This is the swinging part of a vented panel that closes a 6U gap in a 19-inch rack. Positions are from the rack's centre line and the posts' front faces.

- Posts: inner edges at ±225 mm. The free end rests on the far post and ends at -241.3.
- Hinge: 3 mm pin, axis at +221.5 and 3.1 in front of the posts. The fixed leaf has ten knuckles, 12.3 long at 25.2 pitch, centred on mid-height. The pin must not creep out.
- Latch: body 22 mm wide, from -213.4 to -171.3 at mid-height, under a 45 x 28 frame. It clips onto a coated sheet of up to 1.75 mm. Its slide stops against the door at -213.8.
- Height 265 mm; at most 15 mm behind the posts' faces.
- At least 58,000 mm² open; no hole passes a 12.5 mm ball.
- Mass 0.76 kg at most; stiff when swung by its end.
- Usable either way up; static drains to the pin.
- 4,000 a year, with no panel-sized press tool.

The latch's grip sets the sheet: 1.5 mm DC01 steel, 1.62 with powder coat on both sides. The door weighs about 0.75 kg.

Hexagons 9.1 mm across flats at 10.7 pitch leave 1.6 mm webs. The 917 that lie wholly in the face open 65,700 mm². A turret punch with a cluster tool makes them without a large die.

Flanges on both long edges stiffen the perforated sheet and reach 13 mm behind the posts' faces. They run from -212 to +217, so they pass between the posts, and small reliefs part them from the flat ends.

The hinge edge is curled into eleven knuckles with 0.3 mm beside each of the leaf's. Their bores are 3.2 mm and masked from paint, so metal touches the pin. The outer two are pinched to 3 mm on the pin and hold it.

The latch's hole is 42.6 x 22.4 mm, starting at -213.8, and the frame covers it all round. Everything is symmetric about mid-height, so the door works either way up.

The model, in build123d:

```python
"""Door. The two outer knuckles are pinched shut on the pin.

x = 0 is the rack's centre line; z = 0 is at the flanges' edges, 13 mm behind the posts' front faces.
"""

import math
from build123d import *

PANEL_W = 482.6
PANEL_H = 265
T = 1.5  # sheet of door and leaf
DEPTH = 14.5  # from the flanges' edges to the face
FOLD_R = 1
FOLD_K = 0.38
FLANGE_X0, FLANGE_X1 = -212, 217
FLANGE_CORNER_R = 2.5
TONGUE_R = 1  # the corners that sweep past a hand
RELIEF_W, RELIEF_DEPTH = 1.5, 3.3  # notch where a flange ends
FREE_X = -PANEL_W / 2
FOLD_Y = PANEL_H / 2 - FOLD_R - T  # where the fold begins
FOLD_L = math.pi / 2 * (FOLD_R + FOLD_K * T)  # its length in the flat
FLANGE_L = DEPTH - FOLD_R - T
FOLD_AXIS = Axis((0, FOLD_Y, FLANGE_L), (-1, 0, 0))
HEX_AF = 9.1
HEX_PITCH = 10.7
HEX_COLUMNS, HEX_ROWS = 20, 26  # of the long columns
FIELD_X = 19.5
COLUMN_PITCH = HEX_PITCH * math.sqrt(3)
VENT_GRIDS = ((HEX_COLUMNS, HEX_ROWS), (HEX_COLUMNS - 1, HEX_ROWS - 1))
HINGE_X = 221.5
PIN_D = 3
BORE_D = 3.2  # the bores and the leaf's back are bare of paint: metal touches from the door to the post
CURL_ANGLE = 295
KNUCKLE_PITCH = 25.2  # along one leaf
LEAF_KNUCKLES = 10
KNUCKLE_L = 12.3
KNUCKLE_GAP = 0.3
DOOR_ROOT = 3.5
HINGE_Z = DEPTH + BORE_D / 2
NOTCH_L = KNUCKLE_L + 2 * KNUCKLE_GAP
KNUCKLE_YS = [(i - (LEAF_KNUCKLES - 1) / 2) * KNUCKLE_PITCH for i in range(LEAF_KNUCKLES)]
END_KNUCKLE_L = (PANEL_H - NOTCH_L) / 2 - KNUCKLE_YS[-1]  # the door's outer two, closed on the pin
LATCH_X = -215
BEZEL_L = 45
CUTOUT_L, CUTOUT_W = 42.6, 22.4  # hole in the door
CUTOUT_X0 = (BEZEL_L - CUTOUT_L) / 2
LOW_X = (Align.MIN, Align.CENTER)


def vent_field():
    """The hexagons as they lie in the flat blank: those that run through a fold, and the others."""
    with BuildSketch() as field:
        for columns, rows in VENT_GRIDS:
            with Locations((FIELD_X, 0)), GridLocations(COLUMN_PITCH, HEX_PITCH, columns, rows):
                RegularPolygon(HEX_AF / 2, 6, major_radius=False)
    folded = field.faces().filter_by(lambda face: abs(face.center().Y) + HEX_AF / 2 > FOLD_Y)
    return folded, field.faces() - folded


def curl(length, bore=BORE_D):
    """A knuckle about the Y axis, curled up from a sheet that comes from -x."""
    with BuildPart() as knuckle:
        with BuildSketch(Plane.YZ):
            with Locations((0, -bore / 2 - T / 2)):
                Rectangle(length, T)
        revolve(axis=Axis((0, 0, 0), (0, -1, 0)), revolution_arc=CURL_ANGLE)
    return knuckle.part


def fold_vent(centre):
    """What a hexagon at this y of the flat takes out of the fold."""
    with BuildPart() as vent:
        for share in (0, 0.25, 0.5, 0.75, 1):
            width = 2 * (HEX_AF - abs(FOLD_Y + share * FOLD_L - centre)) / math.sqrt(3)
            with BuildSketch(Plane(FOLD_AXIS.position, x_dir=(1, 0, 0), z_dir=(0, -1, 0)).rotated((-90 * share, 0, 0))):
                with Locations((0, FOLD_R + T / 2)):
                    Rectangle(width, T + FOLD_R)
        loft()
    return vent.part


def flange(vents):
    """The fold and flange of the door's +y edge."""
    with BuildPart() as edge:
        with BuildSketch(Plane.XZ.offset(-FOLD_Y)):
            with Locations((FLANGE_X0, DEPTH - T / 2)):
                Rectangle(FLANGE_X1 - FLANGE_X0, T, align=LOW_X)
        revolve(axis=FOLD_AXIS, revolution_arc=90)
        for columns, rows in VENT_GRIDS:
            vent = fold_vent((rows - 1) / 2 * HEX_PITCH)
            with Locations((FIELD_X, 0)), GridLocations(COLUMN_PITCH, 0, columns, 1):
                add(vent, mode=Mode.SUBTRACT)
        with BuildSketch(Plane((0, FOLD_Y + FOLD_R, FLANGE_L), x_dir=(1, 0, 0), z_dir=(0, 1, 0))) as strip:
            with Locations((FLANGE_X0, 0)):
                Rectangle(FLANGE_X1 - FLANGE_X0, FLANGE_L, align=Align.MIN)
            fillet(strip.vertices().group_by(Axis.Y)[-1], FLANGE_CORNER_R)
            with Locations((0, -FOLD_Y - FOLD_L)):
                add(vents, mode=Mode.SUBTRACT)
        extrude(amount=T)
    return edge.part


end_bore = PIN_D

folded_vents, face_vents = vent_field()
edge = flange(folded_vents)
inner, outer = curl(2 * KNUCKLE_YS[-1]), curl(END_KNUCKLE_L, end_bore)
with BuildPart() as knuckles:
    add(inner)
    with GridLocations(0, PANEL_H - END_KNUCKLE_L, 1, 2):
        add(outer)
    with Locations([(0, y) for y in KNUCKLE_YS]):
        Box(2 * DOOR_ROOT, NOTCH_L, 2 * DOOR_ROOT, mode=Mode.SUBTRACT)
with BuildPart() as door:
    with BuildSketch(Plane.XY.offset(DEPTH - T)) as face:
        with Locations((FREE_X, 0)):
            Rectangle(HINGE_X - FREE_X, PANEL_H, align=LOW_X)
        fillet(face.vertices().group_by(Axis.X)[0], TONGUE_R)
        for side in (-1, 1):
            with Locations((FLANGE_X0, side * PANEL_H / 2)):
                Rectangle(FLANGE_X1 - FLANGE_X0, PANEL_H - 2 * FOLD_Y, align=LOW_X, mode=Mode.SUBTRACT)
            with Locations([(x, side * PANEL_H / 2) for x in (FLANGE_X0 - RELIEF_W / 2, FLANGE_X1 + RELIEF_W / 2)]):
                SlotOverall(2 * RELIEF_DEPTH, RELIEF_W, rotation=90, mode=Mode.SUBTRACT)
        with Locations([(HINGE_X, y) for y in KNUCKLE_YS]):
            Rectangle(2 * DOOR_ROOT, NOTCH_L, mode=Mode.SUBTRACT)
        with Locations((LATCH_X + CUTOUT_X0, 0)):
            Rectangle(CUTOUT_L, CUTOUT_W, align=LOW_X, mode=Mode.SUBTRACT)
        add(folded_vents, mode=Mode.SUBTRACT)
    extrude(amount=T)
    add([edge, edge.mirror(Plane.XZ), Pos(HINGE_X, 0, HINGE_Z) * knuckles.part])
    with BuildSketch(Plane.XY.offset(DEPTH - 2 * T)):
        add(face_vents)
    extrude(amount=3 * T, mode=Mode.SUBTRACT)

result = door.part
```
